When the bridge of a gantry mill reaches the end of its travel, the pleated cover over its rails, 346 mm wide, folds up and sticks out 290 mm past the machine's end face, where it needs support and where someone may lean with 500 N. From that face, the cover's centreline and the surface that the support rests on, there are M8 threads at ±100 mm, 125 mm inwards; side gutters take the cover over 281 mm inwards, with their ledges 3 mm up; the cover's outer end is screwed to a 6.35 mm threaded plate, with its screws 156 mm up. A neighbouring lid stands 184 mm from the centreline, and each machine has four such ends, so 80 a year. At the two rear ends the supports lie in the same places from the threads, but the machine's face is 92 mm further in, and two gussets welded under the tray prop it against that face.

I make an open-ended tray of 3.04 mm DC01, so its floor lies level with the gutter ledges and the pleats slide across without a step. It is 362 mm wide outside, which gives the cover about 5 mm a side, and 579 mm long: 300 mm outwards and 279 mm inwards.

Sides 80 mm high guide the pleats and make the tray a stiff channel. The leaning load gives 150 N m at the front end face, or 13 MPa on 11.4 cm³. The rear face is 392 mm from the tray's outer end, so there it gives 196 N m, or 17 MPa on the tray alone, without the gussets' help. The end wall is 166 mm high, to back the threaded plate to just above its screws.

There are only three bends and two holes. The end wall stays plain because the threads are in the plate welded behind it.

CAD program (CadQuery, mm):

```python
"""Cover tray. Carries the folded way cover beyond the wall's end; y runs inward from its end wall."""

import cadquery as cq

HEAVY = 3.04  # sheet gauge
BEND_R = 3  # inside bend radius
LOOSE = 10  # screw holes in guards
TRAY_W, TRAY_H, TRAY_END_H, TRAY_L, TRAY_OUT = 362, 80, 166, 579, 300
TRAY_SCREWS, TRAY_SCREW_Y = (-100, 100), 125

bend = BEND_R + HEAVY  # outside bend radius
x = TRAY_W / 2

# Floor and side walls
channel = (
    cq.Workplane("XZ", origin=(0, TRAY_L, 0))
    .moveTo(-x, TRAY_H)
    .lineTo(-x, bend)
    .tangentArcPoint((-x + bend, 0), relative=False)
    .lineTo(x - bend, 0)
    .tangentArcPoint((x, bend), relative=False)
    .lineTo(x, TRAY_H)
    .lineTo(x - HEAVY, TRAY_H)
    .lineTo(x - HEAVY, bend)
    .tangentArcPoint((x - bend, HEAVY), relative=False)
    .lineTo(-x + bend, HEAVY)
    .tangentArcPoint((-x + HEAVY, bend), relative=False)
    .lineTo(-x + HEAVY, TRAY_H)
    .close()
    .extrude(TRAY_L - bend)
)

# End wall, between the corner reliefs
end_wall = (
    cq.Workplane("YZ")
    .moveTo(0, TRAY_END_H)
    .lineTo(0, bend)
    .tangentArcPoint((bend, 0), relative=False)
    .lineTo(2 * bend, 0)
    .lineTo(2 * bend, HEAVY)
    .lineTo(bend, HEAVY)
    .tangentArcPoint((HEAVY, bend), relative=False)
    .lineTo(HEAVY, TRAY_END_H)
    .close()
    .extrude(x - bend, both=True)
)

screw_holes = (
    cq.Workplane("XY")
    .pushPoints([(sx, TRAY_OUT + TRAY_SCREW_Y) for sx in TRAY_SCREWS])
    .circle(LOOSE / 2)
    .extrude(HEAVY)
)

result = channel.union(end_wall).cut(screw_holes)
```
